- This is the floor of the hot-air chamber at one end of a generator's skid. It carries the silencer and keeps the air from escaping downward.
- Datum: x from the skid's outer end face, y from the centre line, z = 0 at the floor's top.
- Skid sides: flat steel webs at y = ±734. End plate: inner face at x = 5, reaching from z = -100 upward.
- The fuel tank begins at x = 840.
- A bulkhead across the skid ends the hot-air chamber at x = 772, and stands 2 mm clear of the floor. Behind it is the engine room.
- Silencer and pipes, about 90 kg, stand on two saddles with M12 bolts at x = 270 and 510, y = ±520. The nuts go on from below.
- Two hoses pass down: 20 mm thick at (800, -571) and 27 mm thick at (800, 640).
- Rain falls in through a roof opening of about 1 m².
- 200 needed a year.

A flat tray that welds straight into the skid answers this: 3 mm S235, laser cut and folded, then painted with the skid.

Flanges turned down 40 mm along both sides lie against the webs at y = ±734, which gives a long weld and stiffens the edges near the saddles. A third flange closes the rear at x = 830, 10 mm short of the tank. The front edge has none; it butts against the end plate.

The saddle bolts get 13.5 mm holes. The hose holes are 23 and 30 mm, 3 mm over each hose. They lie behind the bulkhead, in the engine room, so the chamber's hot air has no straight way out through them. Three 20 mm drains sit in a row at x = 120, at the middle and 600 mm to each side, so water gets away if the skid leans sideways. The floor has no fall of its own, so a film of water stays until the warm air dries it.

The part in FreeCAD (millimetres):

```python
"""Front floor."""

import FreeCAD as App
import Part
from FreeCAD import Vector

WIDTH = 1600
HALF = WIDTH / 2
PLATE = 5  # skid stock
SIDES = (-1, 1)  # near, far
CLEAR = {3: 3.4, 4: 4.5, 5: 5.5, 6: 6.6, 8: 9, 10: 11, 12: 13.5, 16: 17.5, 20: 22}
RUNNER_W = 66
INSIDE = HALF - RUNNER_W
FLOOR_T = 3
FLOOR_L = 830
FUEL_BORE = 12
DRAIN_BORE = 19
THIN_WALL = 4
OVERFLOW_AT = (800, -571)
COOLANT_OUT_AT = (800, 640)
SILENCER_X = 390
SADDLE_Y = 480
SADDLE_HOLES = [(k * 120, 40) for k in SIDES]
SADDLE_BOLTS = [(SILENCER_X + x, k * (SADDLE_Y + y)) for k in SIDES for x, y in SADDLE_HOLES]


def holes(centres, diameter, start, end):
    return [Part.makeCylinder(diameter / 2, end - start, Vector(x, y, start)) for x, y in centres]


def fold(outer, inner, way):
    """A folded strip, from the outer and inner lines of its section, with its bends rounded."""
    corners = outer + inner[::-1]
    strip = Part.Face(Part.makePolygon(corners + corners[:1])).extrude(way)
    for line, radius in ((outer, 2 * FLOOR_T), (inner, FLOOR_T)):
        middles = [p + way * 0.5 for p in line[1:-1]]
        bends = [e for e in strip.Edges if any((e.CenterOfMass - m).Length < 1e-4 for m in middles)]
        strip = strip.makeFillet(radius, bends)
    return strip


def floor_pan():
    x, y, z = PLATE, INSIDE - FLOOR_T, -FLOOR_T
    sides = fold(
        [Vector(x, INSIDE, -40), Vector(x, INSIDE, 0), Vector(x, -INSIDE, 0), Vector(x, -INSIDE, -40)],
        [Vector(x, y, -40), Vector(x, y, z), Vector(x, -y, z), Vector(x, -y, -40)],
        Vector(FLOOR_L - 2 * FLOOR_T - PLATE, 0, 0),
    )
    x, y = FLOOR_L - FLOOR_T, 2 * FLOOR_T - INSIDE
    end = fold(
        [Vector(FLOOR_L, y, -40), Vector(FLOOR_L, y, 0), Vector(PLATE, y, 0)],
        [Vector(x, y, -40), Vector(x, y, z), Vector(PLATE, y, z)],
        Vector(0, -2 * y, 0),
    )
    return sides.fuse(end).removeSplitter()


cutters = holes(SADDLE_BOLTS, CLEAR[12], -FLOOR_T, 0)
cutters += holes([(120, y) for y in (-600, 0, 600)], 20, -FLOOR_T, 0)  # rain drains
for at, bore in ((OVERFLOW_AT, FUEL_BORE), (COOLANT_OUT_AT, DRAIN_BORE)):
    cutters += holes([at], bore + 2 * THIN_WALL + 3, -FLOOR_T, 0)

result = floor_pan().cut(Part.makeCompound(cutters))
Part.show(result)
```
